Design the frame of a grill basket's lid, with the tongue that locks it. Draw it in its locked shape; the set that gives the clamp is settled separately.

Datum: x from the basket's far end, y from the mid-plane, z from the centre of the 4 mm rim it closes on. The rim's far side is at x = 5.8 and its long sides at y = ±68. From x = 227 it narrows to two handle legs at y = ±16 by x = 272.

- Hinge: a 10 mm bore coil round both far sides, axis x = 5.8, z = 2.8.
- Lock: a ring slides forward over tongue and legs, as far as x = 275, and holds tongue wires at y = ±16 up to 5.6 mm above the legs. It must not work back by itself.
- Parked ring: front face at x = 356.5. The lid can float 4.5 mm toward it.
- 1.4 mm mesh wires weld on top, x 18.5 to 222.5.

Clamp at x = 316: 13 N empty, some 20 N with a kilo of food in the basket. Upside down it carries 10 N of food. 50,000 a year.

The frame follows the rim's outline, so 4 mm steel wire lies on 4 mm wire, and the tongue lies over the handle legs where the ring can take all four.

Seen from the side it bears on the rim at a knee at x = 217, centre 4 mm up. From there it rises to 5.6 mm at the hinge, inside the coil's play. The 20 N clamp acts 99 mm past the knee: 1,980 N mm over two wires (12.6 mm³) is about 160 MPa, fine for S355.

The tongue climbs from 4.7 mm at the ring's stop to 5.6 mm at x = 331.5, so the ring must work uphill to come off. The round tip then dips 10°, to drop between the legs and lead the ring on. It ends at about x = 350, which leaves 1.8 mm to the parked ring with the lid fully floated.

CNC bent, butt welded on a long side between two mesh wires, and dressed flush.

The model, in CadQuery:

```python
"""Lid frame."""

from math import cos, radians, sin, tan
import cadquery as cq

WIDTH = 140
FRAME_D = 4
COIL_D = 0.8
COIL_R = 5.4
HINGE_X, SHOULDER_X, NECK_X = COIL_R + COIL_D / 2, 227, 272
RIM_Y, LEG_Y, FRAME_R = (WIDTH - FRAME_D) / 2, 16, 8
RIM = [(NECK_X, LEG_Y), (SHOULDER_X, RIM_Y), (HINGE_X, RIM_Y)]
RING_SPAN = 5.6  # in the ring, from the handle's centre line to the tongue's
KNEE_X = 217
TIP_X, TIP_LEAD = 331.5, 1
TIP_SLOPE = 10  # degrees down: under the thumb, the tip centres the lid between the legs, and leads the ring on
TIP_SIN, TIP_COS = sin(radians(TIP_SLOPE)), cos(radians(TIP_SLOPE))
LID_FALL, TONGUE_RISE = [(RING_SPAN - FRAME_D) / run for run in (KNEE_X - HINGE_X, TIP_X - SHOULDER_X)]


def frame_path(side):
    """Both sides, from the round end to the hinge; a butt weld closes it."""
    corners = [cq.Vector(*p) for p in side + [(x, -y, z) for x, y, z in reversed(side)]]
    edges = []
    start = corners[0]
    for before, corner, after in zip(corners, corners[1:], corners[2:]):
        incoming = (corner - before).normalized()
        outgoing = (after - corner).normalized()
        setback = FRAME_R * tan(incoming.getAngle(outgoing) / 2)
        bend_start = corner - incoming * setback
        bend_end = corner + outgoing * setback
        edges.append(cq.Edge.makeLine(start, bend_start))
        edges.append(cq.Edge.makeTangentArc(bend_start, incoming, bend_end))
        start = bend_end
    edges.append(cq.Edge.makeLine(start, corners[-1]))
    edges.append(cq.Edge.makeTangentArc(corners[-1], corners[-1] - corners[-2], corners[0]))
    return cq.Wire.assembleEdges(edges)


def lid_frame_path():
    tip = (TIP_X + TIP_LEAD * TIP_COS, LEG_Y, RING_SPAN - TIP_LEAD * TIP_SIN)
    tongue = [(x, y, FRAME_D + (x - SHOULDER_X) * TONGUE_RISE) for x, y in [(TIP_X, LEG_Y), *RIM[:-1]]]
    return frame_path([tip, *tongue, (KNEE_X, RIM_Y, FRAME_D), (HINGE_X, RIM_Y, RING_SPAN)])


path = lid_frame_path()
d = FRAME_D

result = (
    cq.Workplane(cq.Plane(origin=path.positionAt(0), normal=path.tangentAt(0)))
    .circle(d / 2)
    .sweep(path, transition="transformed")
)
```
